- Locks the length of a leg brace by pressing on a rack bar.
- The bar is 32 wide, and its top stands 5 above the housing's face. Grooves 2.6 wide and 1.2 deep cross it every 5 mm. A channel 12 wide and equally deep runs down its middle.
- Two M6 studs, 24 either side of the bar's centreline, pull the jaw down with 4 kN each. Opening their cam levers frees 1.3 mm of lift.
- A stop screw on the bar must meet the jaw's end face 14 mm from the studs' line at the longest setting.
- Load along the bar: 1.3 kN, from a wearer and machine standing on one leg.
- Patients' settings change daily. 120 pieces a year.

Friction varies with the levers' setting and with any grease on the bar, so I don't rely on it under a standing patient: the jaw has teeth.

Five teeth, 2.3 mm wide and 1 mm high, drop into the 2.6 mm grooves. They don't reach the groove floors, so the clamp force lands on the bar's top. With 1.3 mm of lift they come clear by 0.3 mm. They bear on 7 mm either side of the channel: 5 × 14 × 1 = 70 mm², or 19 MPa.

The jaw is 64 x 28 mm. Its ends lie 14 mm from the studs, where the stop screw meets them. Legs 4.5 mm deep guide the bar with 0.1 mm of play and stay 0.5 mm off the housing, so they don't take the clamp force.

The back is 6 mm thick. If the bar pushes back evenly either side of its channel, each stud pulls 13 mm outside that push: 52,000/168 = 310 MPa. That calls for 7075-T6. It is milled from flat bar, teeth first.

The part in FreeCAD (millimetres):

```python
"""Toothed jaw."""

import FreeCAD as App
import Part
from FreeCAD import Vector

MODULE_T = 60
BAR_X, BAR_W, BAR_T, INNER_BAR_T, CHANNEL_D = -31, 32, 7, 6, 2
BAR_Z = MODULE_T - CHANNEL_D
TOOTH_PITCH = 5
TOOTH_D = 1.2
TOOTH_GAP = 2.6
JAW_Y, JAW_W, JAW_TOP, SKEWER_PITCH = -134, 28, 71, 48
SKEWERS = tuple((BAR_X + x * SKEWER_PITCH / 2, JAW_Y) for x in (-1, 1))
CLEAR = {2.5: 2.9, 3: 3.4, 4: 4.5, 5: 5.5, 6: 6.4, 8: 8.4, 10: 10.2}


def centred_box(length, width, bottom, top, y=0):
    return Part.makeBox(length, width, top - bottom, Vector(-length / 2, y - width / 2, bottom))


def make_jaw(toothed):
    """Bridges a thigh bar: z = 0 lies on the bar. The outer one bites into the racks, the inner one is the skewers' nut."""
    legs, back = (BAR_T - CHANNEL_D - 0.5, JAW_TOP - BAR_Z - BAR_T) if toothed else (INNER_BAR_T - 0.5, 7)
    eyes = [(x - BAR_X, 0) for x, _ in SKEWERS]
    jaw = centred_box(SKEWER_PITCH + 16, JAW_W, -legs, back)
    jaw = jaw.makeFillet(11, [e for e in jaw.Edges if e.BoundBox.ZLength > 1])
    jaw = jaw.makeChamfer(1.5, [e for e in jaw.Edges if abs(e.CenterOfMass.z - back) < 1e-4])
    jaw = jaw.cut(centred_box(BAR_W + 0.1, 2 * JAW_W, -legs - 1, 0))
    if toothed:
        teeth = [centred_box(BAR_W - 6, TOOTH_GAP - 0.3, 0.2 - TOOTH_D, 0, i * TOOTH_PITCH) for i in range(-2, 3)]
        jaw = jaw.multiFuse(teeth).removeSplitter()
    d = CLEAR[6] if toothed else 6
    for x, y in eyes:
        jaw = jaw.cut(Part.makeCylinder(d / 2, legs + back + 2, Vector(x, y, -legs - 1)))
    return jaw


result = make_jaw(True)
Part.show(result)
```
